The rotor of a toy helicopter is held by a screw in the middle of its hub. Close that hole with something that looks like a rotor head and that a child cannot take off, because it would be a small part.

Take the hub's flat top as zero. The hole is 10.6 mm across and 6.8 mm deep. Its wall has two opposite openings, 3.8 mm wide, whose upper edges are 4.95 mm down. Inside stand the screw's head, 3.8 mm across and ending 0.4 mm down, and under it a washer 7 mm across with its top 2.1 mm down. The hub can tip against the screw, so nothing may rest on either.

It goes on last, from above, by hand. A pull of 70 N is the test. The rotor turns at up to 160 rpm. Yearly need: 200,000.

Since it only ever goes on, two snap legs and a ring of solvent cement do the job without a screw. The cap is an ABS dome, 12 mm across and 4.4 mm high, hollow over the screw and resting on the hub around the hole.

The legs are 3 mm wide and 0.96 mm thick, with barbs 5 mm down that catch under the openings' edges. To enter, each barb bends in by about 0.42 mm. There is 0.74 mm between leg and washer, so it can. The strain is 1.5 × 0.96 × 0.42 / 5² = 2.4 %, which ABS stands once.

The barbs' upper faces are square, but a pull acts outside the legs and so bends them inward, towards release. At 70 N they bear 70 / (2 × 3 × 0.42) = 28 MPa, high enough that the pull has to be tested.

Each leg takes 35 N at least 0.58 mm outside its middle. That is 35 × 0.58 / (3 × 0.96² / 6) = 44 MPa of bending and 35 / (3 × 0.96) = 12 MPa of tension, together 56 MPa, and ABS yields at about 45. So the legs alone cannot be trusted with the pull, and the cap is also cemented as it goes on, with a little solvent on the 0.7 mm wide ring where it rests on the hub, which is ABS too. The solvent is put on the hub and not on the cap, where it could craze the legs' roots as they bend. The ring has π × (6² − 5.3²) = 25 mm², so 70 N puts 2.8 MPa on it, little for such a joint. The cap is pressed down for some ten seconds, since the barbs leave it 0.05 mm of play. The legs then hold it while the joint hardens, and the pull is tested on the cemented cap.

Two short guides, 1.5 mm deep and set between the legs, centre the cap. It is injection moulded, with side cores for the backs of the barbs.

The model, in CadQuery:

```python
"""Rotor cap."""

import cadquery as cq

HUB_RECESS = 10.6
CAP_D, CAP_H = 12, 4.4
CAP_LEG, CAP_LEG_W, CAP_LEG_T, CAP_BARB, CAP_BARB_L = 5, 3, 0.96, 0.42, 1.4


def turned(profile):
    return cq.Workplane("XZ").polyline(profile).close().revolve(360, (0, 0, 0), (0, 1, 0))


out, bore = HUB_RECESS / 2 - 0.1, HUB_RECESS / 2 - 1.2
barb = HUB_RECESS / 2 + CAP_BARB - 0.04

# two snap legs, which hold the cap while its cement hardens
legs = turned([
    (out - CAP_LEG_T, 0),
    (out, 0),
    (out, -CAP_LEG),
    (barb, -CAP_LEG),
    (barb, -CAP_LEG - 0.3),
    (out - 0.2, -CAP_LEG - CAP_BARB_L),
    (out - CAP_LEG_T + 0.06, -CAP_LEG - CAP_BARB_L),
]).intersect(cq.Workplane("YX").rect(CAP_LEG_W, CAP_D).extrude(CAP_D, taper=0.5))

guides = turned([(bore, 0), (out, 0), (out, -1.5), (bore, -1.5)]).intersect(
    cq.Workplane("XY").rect(CAP_LEG_W, CAP_D).extrude(-CAP_D)
)

cap = (
    cq.Workplane("XZ")
    .moveTo(bore, 0)
    .lineTo(CAP_D / 2, 0)
    .lineTo(CAP_D / 2 - 0.05, 0.7)
    .threePointArc((0.33 * CAP_D, 0.76 * CAP_H), (0.8, CAP_H))
    .lineTo(0, CAP_H)
    .lineTo(0, CAP_H - 1.4)
    .lineTo(0.8, CAP_H - 1.4)
    .threePointArc((bore - 0.8, 2), (bore, 0))
    .close()
    .revolve(360, (0, 0, 0), (0, 1, 0))
    .union(legs)
    .union(guides)
)

result = cap
```
